This part closes the inner side of a toy's clip-on battery pack and latches the pack to the robot's back. Children take it off daily to charge it, so it needs a finger grip and should release at roughly 20 N. The cell must stay out of reach without a tool.

Datum: centre of the pack's seam; x across, y up, z toward the robot (mm).

- Cover: 66 × 72, wall 1.5, on z 0; screw bosses 4.6 across at ±27.5, ±16, ending at z −2, for 2.3 × 6 tapping screws with heads 4.4 across and 1.9 high.
- Cell: 35 × 25 × 6, centred, on a 0.8 pad.
- Socket: body 8 × 5.6, flange 10 × 7.6 with its front 1.1 behind the mouth, at y 22; its mouth must stand at z 5.8.
- Robot: flat back at z 1.45. Opening at y 22, 22.4 wide, 14.8 high in the middle and 13.6 at its ends. Side flats at x ±33, 28.6 high to z 6.3 and 15.6 high from there to z 15.5, have catch pockets 0.9 deep and 13 high, from z 10.15 to 13.3.

We need 100,000 a year.

Plate, socket housing and both latches are one ABS moulding, which saves separate clips and springs. The plate is 1.4 mm thick. A 22 × 13 mm tower with 1.3 mm walls carries the socket through the robot's opening, with its mouth at z 5.8.

At each side a wing 28 mm high, 1.5 mm thick at its ends and about 1.25 mm between them, runs forward as a 15 mm tab. Its hook reaches 0.8 mm into the pocket. The hook's back slopes at 45°, so a firm pull releases it without a button; the 20 N is to be tested.

Windows in the plate let the mould's core form the hooks, and leave each wing joined to the plate only at its ends. Four grip ribs on each wing face sideways, and these need the two slides.

The screw heads sink into the face that lies against the robot, so the cover can be removed only with the pack off and a screwdriver in hand. The windows' inner edges stand at x ±31.6, so that the cover's rim, which begins at x ±31.5, closes them. With edges at x ±29.9, each window would leave a slot 1.5 mm wide and 20 mm high inside the cover's wall, through which a bent paper clip could reach the cell. A tongue, 1.2 mm high, locates the cover.

The part in FreeCAD (millimetres):

```python
"""Pack base."""

import math

import FreeCAD as App
import Part
from FreeCAD import Vector

THIN = 1.3  # small shells and inner walls
RIB = 1.1  # at its tip
DRAFT = 1.0
RIB_DRAFT = 0.6
LIP_HIGH = 1.2
CLEAR = 2.6
SLEEVE, WELL = 7.2, 4.8
PACK_WIDE = 66
PACK_HIGH = 72
PACK_PLATE = 1.4
PACK_SCREWS = [(x, y) for x in (-27.5, 27.5) for y in (-16, 16)]
WING_T, WING_HIGH, WING_BACK, WING_FRONT = 1.5, 28, 5.5, 6
TAB_HIGH, TAB_END, HOOK, HOOK_AT = 15, 13, 0.8, 10.2
HOOK_WIDE, HOOK_WINDOW = 11, (1.4, 20)  # the windows lie over the cover's rim, 1.5 thick, which closes them
GRIP_RIBS, GRIP_PITCH = 4, 2.8
TOWER, TOWER_Y, TOWER_HIGH = (22, 13), 22, 6
PLUG = (6, 4)  # two poles at a pitch of 2.0

Z = Vector(0, 0, 1)


def drawn_in(height, angle):
    return abs(height) * math.tan(math.radians(angle))


def wedge(wide, high, at, root, tip, in_x, in_y):
    """A block centred at a point, its sides drawn in by in_x and in_y from z = root up or down to z = tip."""
    x, y = wide / 2, high / 2
    body = Part.makeWedge(-x, 0, -y, -y + in_y, -x + in_x, x, abs(tip - root), y, y - in_y, x - in_x)
    turn = App.Rotation(Vector(1, 0, 0), 90 if tip > root else -90)
    body.Placement = App.Placement(Vector(at[0], at[1], root), turn)
    return body


def slab(wide, high, at, root, tip, angle=RIB_DRAFT):
    """The rectangle at z = root, drawn in by the draft up or down to z = tip."""
    inset = drawn_in(tip - root, angle)
    return wedge(wide, high, at, root, tip, inset, inset)


def rounded_slab(wide, high, r, at, tip, angle):
    """The rounded rectangle at z = 0, drawn in by the draft up to z = tip; its corners are quarter cones."""
    inset = drawn_in(tip, angle)
    across = wedge(wide, high - 2 * r, at, 0, tip, inset, 0)
    along = wedge(wide - 2 * r, high, at, 0, tip, 0, inset)
    corners = []
    for k, (sx, sy) in enumerate([(1, 1), (-1, 1), (-1, -1), (1, -1)]):
        corner = Part.makeCone(r, r - inset, tip, Vector(0, 0, 0), Z, 90)
        corner.rotate(Vector(0, 0, 0), Z, 90 * k)
        corner.translate(Vector(at[0] + sx * (wide / 2 - r), at[1] + sy * (high / 2 - r), 0))
        corners.append(corner)
    return across.multiFuse([along] + corners).removeSplitter()


def well(at, seat, top):
    """The recess in which a screw's head lies."""
    r = WELL / 2
    return Part.makeCone(r, r + drawn_in(top - seat, RIB_DRAFT), top - seat, Vector(at[0], at[1], seat))


def lip_block(inset):
    wide, high = PACK_WIDE - 2 * inset, PACK_HIGH - 2 * inset
    block = Part.makeBox(wide, high, LIP_HIGH, Vector(-wide / 2, -high / 2, -LIP_HIGH))
    upright = [e for e in block.Edges if e.BoundBox.ZLength > LIP_HIGH / 2]
    return block.makeFillet(4 - inset, upright)


LATCH_FLOOR = PACK_WIDE / 2


def hook_windows():
    """The steel behind each hook comes through these."""
    x0, x1 = PACK_WIDE / 2 - HOOK_WINDOW[0], PACK_WIDE / 2 + 0.35
    return [slab(x1 - x0, HOOK_WINDOW[1], (side * (x0 + x1) / 2, 0), -WING_BACK, HOOK_AT) for side in (-1, 1)]


def pack_wing():
    inner = PACK_WIDE / 2 + 0.05
    outer, tip = inner + WING_T, LATCH_FLOOR - HOOK
    middle = ((inner + outer) / 2, 0)
    crest = HOOK_AT + HOOK  # its back slopes at 45 degrees, so that a pull of some 20 N takes the pack off
    profile = [(tip, crest + 0.3), (tip, crest), (tip + HOOK + 0.5, HOOK_AT - 0.5), (inner + 0.6, HOOK_AT - 0.5), (inner + 0.6, TAB_END - 0.1), (inner + 0.1, TAB_END - 0.1)]
    points = [Vector(x, -HOOK_WIDE / 2, z) for x, z in profile]
    hook = Part.Face(Part.makePolygon(points + points[:1])).extrude(Vector(0, HOOK_WIDE, 0))
    ribs = []
    for k in range(GRIP_RIBS):
        start = Vector(outer - 0.25, 1.5 - WING_HIGH / 2, 1.3 - WING_BACK + k * GRIP_PITCH)
        grip = Part.makeCylinder(0.8, WING_HIGH - 3, start, Vector(0, 1, 0))
        grip.rotate(start, Vector(0, 1, 0), 180)  # the seam lies inside the wing
        ribs.append(grip)
    front, back = [slab(WING_T, WING_HIGH, middle, 0, z) for z in (WING_FRONT, -WING_BACK)]
    tab = slab(WING_T, TAB_HIGH, middle, 0, TAB_END)
    bridge = Part.makeBox(1.5, WING_HIGH - 1, PACK_PLATE, Vector(inner - 1, -WING_HIGH / 2 + 0.5, 0))
    return front.multiFuse([back, tab, bridge, hook] + ribs).removeSplitter()


def tower_body(inset=0):
    return rounded_slab(TOWER[0] - 2 * inset, TOWER[1] - 2 * inset, 2.5 - inset, (0, TOWER_Y), TOWER_HIGH - inset, 2)


plate = rounded_slab(PACK_WIDE, PACK_HIGH, 4, (0, 0), PACK_PLATE, 2)
lip = lip_block(1.65).cut(lip_block(1.65 + RIB))
sleeves = [Part.makeCone(SLEEVE / 2 - drawn_in(2, DRAFT), SLEEVE / 2, 2, Vector(x, y, -2)) for x, y in PACK_SCREWS]
wing = pack_wing()
other_wing = wing.copy()
other_wing.rotate(Vector(0, 0, 0), Z, 180)
base = plate.multiFuse([tower_body(), lip] + sleeves + [wing, other_wing]).removeSplitter()

plug_wide, plug_high = PLUG[0] + 2.2, PLUG[1] + 1.8
plug = Part.makeBox(plug_wide, plug_high, TOWER_HIGH - 3, Vector(-plug_wide / 2, TOWER_Y - plug_high / 2, 3))
for tool in [tower_body(THIN), plug] + hook_windows():
    base = base.cut(tool)

seat = -2 + 1.2
for x, y in PACK_SCREWS:
    base = base.cut(Part.makeCylinder(CLEAR / 2, 1.2, Vector(x, y, -2)))
    base = base.cut(well((x, y), seat, PACK_PLATE))

result = base.removeSplitter()
Part.show(result)
```
